- 20 a year, for the plastic nose shell of a patrol robot.
- Job: locates the shell's upper edge under the chassis's top plate. The shell is offered 12 mm low and lifted into place; two screws lower down then keep it up.
- Datum: midway between the axles on the centreline, at the plate's underside; x forward, y left.
- Plate: four 6 mm pins point down 8 mm, at (579, ±88) and (522, ±251).
- Shell: 3 mm ASA. Its outer surface follows ((x − 30)/570)^3.6 + (y/356)^3.6 = 1. It ends at x = 391, where the side shells begin.
- Chassis tubes reach forward to x = 495 within y = ±100.
- Load: a 300 N shove on the nose, shared by the pins.
- Spray, −20 °C to hot sun.

The shell needs a shelf inside its rim with holes for the pins. A curved strip does it, cut from flat ASA sheet. The same plastic as the shell bonds well and moves with it in heat and frost.

The outer edge follows the shell's inner face with a thin glue gap. A formed wall varies, so the strip is scribed to its shell and bonded on a jig with gap-filling adhesive. The jig, not the wall, then decides where the holes lie.

The strip is 8 mm thick, as deep as the pins are long, and about 31 mm wide. That leaves at least 10 mm of plastic on each side of a hole. The play in the holes may leave one pin to take all 300 N at first. On 6 × 8 mm of plastic that is about 6 MPa, against some 40 MPa at which ASA yields, so the load is slight.

The holes are 8 mm on 6 mm pins, so the shell can shift 1 mm each way to even its gaps. The strip stops 9 mm short of the shell's ends.

The model, in build123d:

```python
"""Nose flange. z = 0 is the strip's underside, 8 mm below the underside of the chassis's top plate."""

import math
from bisect import bisect
from functools import cache
from build123d import *

WALL, BOND = 3, 0.2  # formed wall; twice the gap left for the glue
BELT = (-590, 30, 600, 356, 3.6, 3)
BAND = [(0, *BELT), (1000, *BELT)]
SEAM_X = 390
TUBE = 30
TOP_RAIL = (85, 561)
PLATE_Z = TOP_RAIL[1] + TUBE / 2
FLANGE_T = 8
FLANGE_W = 34
FLANGE_PIN_IN = 20
FLANGE_HOLE = 8
FLANGE_TURNS = {"Nose": (-40, -14, 14, 40), "Flank": (60, 78, 100, 120), "Tail": (142, 166, 194, 218)}
X = Vector(1, 0, 0)
Z = Vector(0, 0, 1)
UP_FROM = (Align.CENTER, Align.CENTER, Align.MIN)


def at(point, way=Z, x_dir=None):
    """A place whose z points that way."""
    way = Vector(way).normalized()
    return Plane(Vector(point), x_dir=x_dir or (X if abs(way.X) < 1e-6 else Z.cross(way)), z_dir=way).location


def rounded(points, radii=0, plane=Plane.XY):
    """The sketch of a polygon, with one radius for all corners or one for each."""
    radii = radii if isinstance(radii, (list, tuple)) else [radii] * len(points)
    turn = sum(a[0] * b[1] - a[1] * b[0] for a, b in zip(points, [*points[1:], points[0]]))
    face = Face(Wire.make_polygon([Vector(*p) for p in (points if turn > 0 else points[::-1])]))
    for point, radius in zip(points, radii):
        if radius:
            face = face.fillet_2d(radius, [min(face.vertices(), key=lambda v: math.dist((v.X, v.Y), point))])
    return plane * face


def oblong(x0, x1, y0, y1, radius=0, plane=Plane.XY):
    return rounded([(x0, y0), (x1, y0), (x1, y1), (x0, y1)], radius, plane)


def block(x0, x1, y0, y1, z0, z1, radius=0, mode=Mode.ADD):
    extrude(oblong(x0, x1, y0, y1, radius, Plane.XY.offset(z0)), z1 - z0, mode=mode)


def boss(points, d, height, way=Z, mode=Mode.ADD):
    """Round bosses that rise from the points."""
    with Locations(*[at(p, way) for p in points]):
        Cylinder(d / 2, height, align=UP_FROM, mode=mode)


def holes(points, d, depth, way=Z):
    """Holes that open at the points, toward way."""
    boss(points, d, depth, -Vector(way), Mode.SUBTRACT)


def level(points, z):
    return [(x, y, z) for x, y in points]


def blend(rows, z):
    """The row at height z, on a smooth curve through the given ones."""
    k = min(max(bisect([r[0] for r in rows], z) - 1, 0), len(rows) - 2)
    a, b = rows[k], rows[k + 1]
    h, t = b[0] - a[0], (z - a[0]) / (b[0] - a[0])
    near = lambda j: (rows[max(j - 1, 0)], rows[min(j + 1, len(rows) - 1)])
    rate = lambda j, i: (near(j)[1][i] - near(j)[0][i]) / (near(j)[1][0] - near(j)[0][0])
    return [(1 + 2 * t) * (1 - t) ** 2 * a[i] + t * (1 - t) ** 2 * h * rate(k, i) + t * t * (3 - 2 * t) * b[i] + t * t * (t - 1) * h * rate(k + 1, i) for i in range(1, 7)]


def spot(rows, z, turn):
    """The point of a skin at height z and bearing turn (degrees from the front)."""
    rear, widest, front, half, n_front, n_rear = blend(rows, z)
    c, s = math.cos(math.radians(turn)), math.sin(math.radians(turn))
    n, reach = (n_front, front - widest) if c > 0 else (n_rear, widest - rear)
    r = (abs(c) ** n + abs(s) ** n) ** (-1 / n)
    return Vector(widest + reach * r * c, half * r * s, z)


def outward(rows, z, turn):
    return (spot(rows, z, turn + 0.5) - spot(rows, z, turn - 0.5)).cross(spot(rows, z + 1, turn) - spot(rows, z - 1, turn)).normalized()


def ring(rows, z, inset=0):
    """The outline at height z of a surface that lies inset under a skin."""
    points = []
    for turn in range(180, 540, 6):
        n = outward(rows, z, turn)
        points.append(spot(rows, z, turn) - Vector(n.X, n.Y) * (inset / (1 - n.Z ** 2)))
    return Wire([Edge.make_spline(points, periodic=True, parameters=list(range(len(points) + 1)))])


def band(z0, z1, inset=0):
    return Solid.extrude(Face(ring(BAND, z0, inset)), (0, 0, z1 - z0))


def flange_pins(shell, side=1):
    points = [spot(BAND, PLATE_Z, turn) - outward(BAND, PLATE_Z, turn) * FLANGE_PIN_IN for turn in FLANGE_TURNS[shell]]
    return [(p.X, side * p.Y) for p in points]


def shell_flange(shell, x0, x1, y0):
    """A strip that slips up over four pins under the chassis's top plate. It is scribed to its shell, and bonded in on a jig with gap-filling adhesive"""
    with BuildPart() as flange:
        add(band(0, FLANGE_T, WALL + BOND / 2))
        add(band(-1, FLANGE_T + 1, FLANGE_W), mode=Mode.SUBTRACT)
        block(x0, x1, y0, 400, -1, FLANGE_T + 1, mode=Mode.INTERSECT)
        holes(level(flange_pins(shell), FLANGE_T), FLANGE_HOLE, FLANGE_T)
    return flange.part


@cache
def make_nose_flange():
    return shell_flange("Nose", SEAM_X + 10, 700, -400)


result = make_nose_flange()
```
